- Lift-out deck covers, up to 22 kg each, have two finger slots. This part closes a slot from below, so that dust and dropped screws don't fall onto the electrics.
- The slot is 32 × 60 mm in 4 mm steel sheet.
- Gloved fingers must be able to hook under the long edges of the slot.
- It stays on the cover when the cover is lifted, and is painted.
- At some places it passes through a 94 mm round opening in the frame under the cover.
- It carries no load but what falls into it.
- Needed: 160 a year.

A round cup covers the oblong slot without having to be lined up. With 80 mm inside diameter it encloses the slot's corners and leaves 24 mm of finger room behind each long edge. It is 24 mm deep inside, so fingers have 28 mm below the deck's surface.

The outside is 83 mm, which clears the 94 mm opening by 5.5 mm all round. A 6 mm inner radius joins wall and bottom; it suits the forming and is easy to wipe out. The rim is plain and butts against the cover, where it is welded.

The cup is spun from a round blank of 1.5 mm DC01, a soft steel that forms and welds well. At 160 a year a simple spinning former is enough, and a deep-drawing tool wouldn't pay.

The model, in CadQuery:

```python
"""Finger cup. z = 0 is the inside of its bottom"""

import cadquery as cq

CUP_D, CUP_H, CUP_T, CUP_R = 80, 24, 1.5, 6  # shuts each finger slot from below

result = (
    cq.Workplane("XY", origin=(0, 0, -CUP_T))
    .circle(CUP_D / 2 + CUP_T)
    .extrude(CUP_H + CUP_T)
    .edges("<Z")
    .fillet(CUP_R + CUP_T)
    .faces(">Z")
    .shell(-CUP_T)
)
```
